A robot's brush roller cuts the hair wound on it with a sliding blade. When the roller runs backwards, this part is held still and must push the blade 3 mm once a turn. Datum: z along the roller's axis, outward from the end of its core, mm.
1. The blade's square-ended tail turns with the roller at radius 8.5 to 10.5. A spring presses it outward against this part with up to 5 N. Its outermost position is z 7.95.
2. A one-way needle clutch for a 6 mm shaft, z 10.4 to 18.4, holds this part in reverse. Its needles run directly on the shaft.
3. A 3 mm pin, turning with the roller at 1,200 rpm, passes through.
4. Turning screw heads reach z 4.3 out to radius 11.6; a 6 mm hub reaches z 5.9. The fixed bearing block starts at z 10.2.
5. Dust and hair. 50,000 a year.

A flat face tilted by 9° gives the stroke without a grooved track. The tail touches with its inner edge on the high side and its outer edge on the low side, so the stroke is (8.5 + 10.5) × tan 9° = 3.0 mm.

The flange is 22 mm across, just wider than the tail's path. At its lowest the face is at z 4.86, 0.56 clear of the screw heads; its back ends at z 10.2 and runs against the block, which takes the 5 N. If the back ended 0.2 short of the block, the blade's spring would close that gap. The blade couldn't follow all the way, since the roller's end cap stops its tail at z 7.95, and the stroke would be only 3.0 − 0.2 = 2.8 mm, which misses the 3 mm. With its back on the block the face keeps its height, and the stroke is 3.0 mm.

The clutch's needles need a hard, round journal, so the part is tool steel, hardened to 60 HRC, with the 6 mm journal ground afterwards. The same hardness lets the blade's edge slide on the face. Turning would leave the tilted face as a second operation; at 50,000 a year metal injection moulding forms it at once, with only the journal left to grind. The bore starts at 3.1 mm and widens inward with its draft, so the pin turns freely.

The journal's end has a chamfer of 0.5 mm, since a sharp edge can catch the clutch's needles when it is pushed in. The journal ends at z 19, so the chamfer starts at z 18.5 and stays clear of the clutch, which ends at z 18.4.

The model, in build123d:

```python
"""Blade cam. The brief's z 0, the end of the roller's core, lies at z 71 here."""

import math
from build123d import *

DRAFT = 0.6
BLADE_CAM_Z = 77.6
BLADE_CAM_ANGLE = 9
SIDEWAYS = Plane.XZ  # outlines in x and z, pulled along -y


def poly(points, radius=0):
    """A polygon; a corner is rounded by its third number, or else by radius."""
    corners, runs = [Vector(p[0], p[1]) for p in points], []
    if sum(a.cross(b).Z for a, b in zip(corners, corners[1:] + corners[:1])) < 0:
        return poly(points[::-1], radius)
    for k, (corner, point) in enumerate(zip(corners, points)):
        r, back, on = point[2] if len(point) > 2 else radius, (corners[k - 1] - corner).normalized(), (corners[(k + 1) % len(corners)] - corner).normalized()
        half = math.radians(back.get_angle(on)) / 2
        runs.append([corner + back * (r / math.tan(half)), corner + (back + on).normalized() * (r / math.sin(half) - r), corner + on * (r / math.tan(half))] if r else [corner])
    return traced(runs)


def traced(runs):
    """A face through points and three-point arcs, with straight lines between them."""
    edges = []
    for run, following in zip(runs, runs[1:] + runs[:1]):
        if len(run) == 3:
            edges.append(Edge.make_three_point_arc(*run))
        if (Vector(run[-1]) - Vector(following[0])).length > 1e-6:
            edges.append(Edge.make_line(run[-1], following[0]))
    return Face(Wire(edges))


def disc(x, y, d):
    return Face(Wire.make_circle(d / 2, Plane((x, y, 0), x_dir=(0.8, 0.6, 0))))


def prism(outline, z0, z1, draft=DRAFT, on=Plane.XY):
    """The outline at z0, extruded to z1 and narrowing on the way by its draft."""
    base, way = Pos(0, 0, z0) * outline.face(), math.copysign(1, z1 - z0)
    solid = Solid.extrude(base, (0, 0, z1 - z0))
    if draft:
        walls = [f for f in solid.faces() if abs(f.normal_at().Z) < 0.5]
        solid = solid.draft(walls, Plane((0, 0, z0), z_dir=(0, 0, way)), draft)
    return on.location * solid


def listed(outlines):
    return outlines if isinstance(outlines, list) else [outlines]


def pad(outlines, z0, z1, draft=DRAFT, on=Plane.XY):
    add([prism(o, z0, z1, draft, on) for o in listed(outlines)])


def pocket(outlines, z0, z1, draft=DRAFT, on=Plane.XY):
    cut([prism(o, z0, z1, draft, on) for o in listed(outlines)])


def cut(solids):
    add(solids, mode=Mode.SUBTRACT)


BLADE_CAM_D = (22, 6, 3.1)
BLADE_JOURNAL = (81.2, 90)  # from the flange's back, which runs against the bearing block


def swash(z, angle, way):
    """All that lies above (1) or below (-1) a plane through z on the axis that rises toward +x."""
    rise = 20 * math.tan(math.radians(angle))
    return prism(poly([(-20, z - rise), (20, z + rise), (20, z + way * 30), (-20, z + way * 30)]), -20, 20, 0, SIDEWAYS)


stock = 0

(outside, journal, bore), (z0, z1) = BLADE_CAM_D, BLADE_JOURNAL
with BuildPart() as cam:
    pad(disc(0, 0, outside), z0, 74)
    cut(swash(BLADE_CAM_Z, BLADE_CAM_ANGLE, -1))
    pad(disc(0, 0, journal + 2 * stock), z1, z0, -DRAFT if stock else 0)  # runs in an HF0608 one-way clutch
    chamfer(cam.edges().sort_by(Axis.Z)[-1], 0.5 + stock)  # leads it in among the clutch's needles
    pocket(disc(0, 0, bore), z1, 70, -DRAFT)

result = cam.part
```
